Drives one rubber track of a small robot from a servo. Distances along the axle are from the belt's mid-plane, outboard positive; mm.

- Servo horn: disc 20 across and 3 thick, outer face at -2.7. Four M3 threads on a 14 circle. Its centre screw's head is 5.7 across and 1.65 high.
- The servo's bearing boss ends at -8.2.
- Belt: 14.6 wide, inner face running at 35 diameter, 12 teeth a turn. Along each edge a lip stands 1.6 inward; it begins 4.7 from the mid-plane.
- Belt teeth: two rows half a pitch apart with a 1.6 gap between them; 3 high, 5.2 wide at the base and 3.2 at the tip.
- Nothing but this sprocket and the idler sprocket, which has the same rim, keeps the belt from walking off sideways.
- Nothing may stand out beyond the belt's edge, at +7.3.
- Load: 0.49 N m at stall, a belt pull of 27 N.
- Dry dust, 5 to 25 °C.
- Quantity: 20 a year.

Two tooth rows half a pitch apart, with a disc between them, would draw from a mould along the axis, but 20 a year don't pay for one. Printed from filament, the disc and the upper row would overhang the gaps in the lower row. Powder printing in PA12 makes that without supports or tooling.

The 1.2 mm disc runs in the belt's 1.6 mm gap and guides it. Teeth are 3.4 mm wide on a 28.4 mm root circle, with bevelled ends that help the belt climb on. If one tooth takes the full 27 N at its tip, 3.3 mm above the root, the stress is 27 x 3.3 / (3.5 x 3.4² / 6) = 13 MPa, which nylon stands.

The horn sits in an inboard pocket 20.3 mm across, which centres the sprocket. That leaves the four screws to carry the torque and hold the sprocket flat. The web behind them is 3 mm thick.

An outboard recess keeps the screw heads inside the sprocket's width. A 6.2 mm centre hole clears the horn's own screw, so the sprocket comes off without loosening the horn.

The model, in CadQuery:

```python
"""Drive sprocket. Centred on the horn by its inboard pocket and screwed to it."""

import cadquery as cq

PLAY, LEAD_IN = 0.3, 0.4  # round the horn, on its diameter, and at the mouth of its pocket
M3_CLEAR = 3.4
M3_HEAD_ROOM = 6.2
WIDTH = 106
BELT_W = 14.6
TEETH = 12
SPROCKET_D, SPROCKET_W, BAND_W, RECESS_D = 35, 13.4, 8.2, 21.6
RING_D, ROOT_D, TOOTH_W, TOOTH_R, TOOTH_BEVEL, DISC_T = 25.4, 28.4, 3.4, 1, 1.5, 1.2
TRACK_X = (WIDTH - BELT_W) / 2
CHASSIS_W = 52
CHASSIS_X = CHASSIS_W / 2
GROMMET_RIM = 1.5
SPLINE_Z1 = 13.8
SERVO_X = CHASSIS_X + GROMMET_RIM
HORN_D = 20
HORN_PCD = 14
HORN_FLOOR = 1.7
HORN_X = SERVO_X + SPLINE_Z1 + HORN_FLOOR
DRIVE_WEB = 3


def turned(*profile):
    """A solid of revolution about z, from (radius, z) corners."""
    return cq.Workplane("XZ").polyline(profile).close().revolve(360, (0, 0, 0), (0, 1, 0))


def sprocket_rim():
    """Two staggered rows of teeth beside a guide disc; z points outboard."""
    tip = SPROCKET_D / 2
    rim = cq.Workplane("XY").circle(ROOT_D / 2).extrude(BAND_W / 2, both=True)
    for way, phase in ((1, 0), (-1, 180 / TEETH)):
        teeth = (
            cq.Workplane("XY")
            .polarArray(tip - TOOTH_W, phase, 360, TEETH)
            .rect(2 * TOOTH_W, TOOTH_W)
            .extrude(way * BAND_W / 2)
            .edges("|Z")
            .fillet(TOOTH_R)
        )
        rim = rim.union(teeth)
    return (
        rim.intersect(
            turned((0, -BAND_W / 2), (tip - TOOTH_BEVEL, -BAND_W / 2), (tip + TOOTH_R, 0), (tip - TOOTH_BEVEL, BAND_W / 2), (0, BAND_W / 2))
        )  # bevelled ends
        .union(cq.Workplane("XY").circle(tip).extrude(DISC_T / 2, both=True))
        .union(cq.Workplane("XY").circle(RING_D / 2).extrude(SPROCKET_W / 2, both=True))
    )


seat = HORN_X - TRACK_X
pocket = cq.Workplane("XY", origin=(0, 0, seat)).circle((HORN_D + PLAY) / 2).extrude(-SPROCKET_W)
recess = cq.Workplane("XY", origin=(0, 0, seat + DRIVE_WEB)).circle(RECESS_D / 2).extrude(SPROCKET_W)
screw_hole = cq.Workplane("XY").circle(M3_HEAD_ROOM / 2).extrude(SPROCKET_W, both=True)  # passes the horn's screw
horn_holes = (
    cq.Workplane("XY")
    .polarArray(HORN_PCD / 2, 0, 360, 4)
    .circle(M3_CLEAR / 2)
    .extrude(SPROCKET_W, both=True)
)

result = (
    sprocket_rim()
    .cut(pocket)
    .cut(recess)
    .cut(screw_hole)
    .cut(horn_holes)
    .faces("<Z")
    .edges(cq.selectors.RadiusNthSelector(0))
    .chamfer(LEAD_IN)
)
```
